- Sits on the motor that rolls a robot's forearm, and drives the gear on the reducer's input.
- Datum: the motor's mounting face.
- Shaft: 14 mm, with a 5 mm key; its shoulder is at 5 mm and its end at 30. An M5 screw with a 20 mm washer goes into the end.
- Mating gear: module 1.5, 20° pressure angle, 43 teeth, hardened, from 16 to 30 mm; centres 51 mm apart.
- The motor goes in with this part already mounted, through a 50 mm hole.
- Torque 1.9 N m steady and 5.7 at peak, in both directions, at up to 5,900 rpm, in grease.
- 300 needed a year.

Centres of 51 mm and module 1.5 leave 2 × 51 / 1.5 − 43 = 25 teeth. The tips are 40.5 mm across and pass the 50 mm hole.

At peak the teeth carry 5.7 / 0.01875 = 304 N. Over 14 mm that bends them with about 304 / (14 × 1.5 × 0.34) = 43 MPa, so wear at high speed decides the steel, not strength. The blank is turned from 16MnCr5, hobbed, broached for the key, case-hardened and ground.

The teeth are 15 mm wide, from 15.5 to 30.5 mm, so they cover the mating gear with 0.5 mm over at each end. Behind them a plain 28 mm hub reaches back to the shaft's shoulder and leaves 4.7 mm of steel over the keyway. The whole is 25.5 mm long and stands 0.5 mm past the shaft's end, so the washer clamps the pinion and not the shaft. The teeth are thinned by 0.12 mm for backlash.

The part in CadQuery (millimetres):

```python
"""Forearm pinion. Z = 0 is the hub's end on the shaft's shoulder, 5 mm out from the motor's mounting face; +Z points to the shaft's end."""

import math
import cadquery as cq

LEAD_IN = 0.5
SHAFT_KEY = (5, 2.3)  # width, depth in the hub: DIN 6885

# the motor
SHAFT = 14
SHAFT_LONG = 30
PILOT_HIGH = 3
SHOULDER_HIGH = 2  # a motor shaft's shoulder stands so far beyond its pilot

GEAR4_MODULE = 1.5
PINION4_TEETH = 25
GEAR4_WIDE = 14
HUB = 28
BACKLASH = 0.12


def polar(r, angle):
    return (r * math.cos(angle), r * math.sin(angle))


def spur(module, teeth, backlash):
    """The outline of an involute gear, 20 degrees, with a tooth on +X."""
    pitch = module * teeth / 2
    base, tip, root = pitch * math.cos(math.radians(20)), pitch + module, pitch - 1.25 * module

    def unroll(r):
        a = math.acos(min(base / r, 1))
        return math.tan(a) - a

    def half(r):
        return (math.pi * module / 2 - backlash) / (2 * pitch) + unroll(pitch) - unroll(r)

    start = max(base, root + 0.35 * module)
    radii = [start + (tip - start) * k / 4 for k in range(5)]
    flank = [(r, half(r)) for r in radii]
    foot = half(start) + 0.22 * module / root

    outline = cq.Workplane("XY").moveTo(*polar(root, -foot))
    for k in range(teeth):
        turn = math.tau * k / teeth
        rising = [polar(r, turn - a) for r, a in flank]
        falling = [polar(r, turn + a) for r, a in flank[::-1]]
        outline = (
            outline.lineTo(*rising[0])
            .spline(rising[1:], includeCurrent=True)
            .lineTo(*falling[0])
            .spline(falling[1:], includeCurrent=True)
            .lineTo(*polar(root, turn + foot))
            .lineTo(*polar(root, turn + math.tau / teeth - foot))
        )
    return outline.close()


wide = GEAR4_WIDE + 1
long = SHAFT_LONG - PILOT_HIGH - SHOULDER_HIGH + 0.5
rim = long - wide
tip = GEAR4_MODULE * (PINION4_TEETH + 2) / 2
hub = HUB / 2
bore = SHAFT / 2
c = LEAD_IN

# hub and rim, with every outer corner chamfered
blank = (
    cq.Workplane("XZ")
    .polyline([
        (hub - c, 0), (hub, c), (hub, rim),
        (tip - c, rim), (tip, rim + c), (tip, long - c), (tip - c, long),
        (bore + c, long), (bore, long - c), (bore, c), (bore + c, 0),
    ])
    .close()
    .revolve(360, (0, 0), (0, 1))
)

teeth = spur(GEAR4_MODULE, PINION4_TEETH, BACKLASH).extrude(long)

key_wide, key_deep = SHAFT_KEY
keyway = cq.Workplane("XY").box(bore + key_deep, key_wide, long, centered=(False, True, False))

result = blank.intersect(teeth).cut(keyway)
```
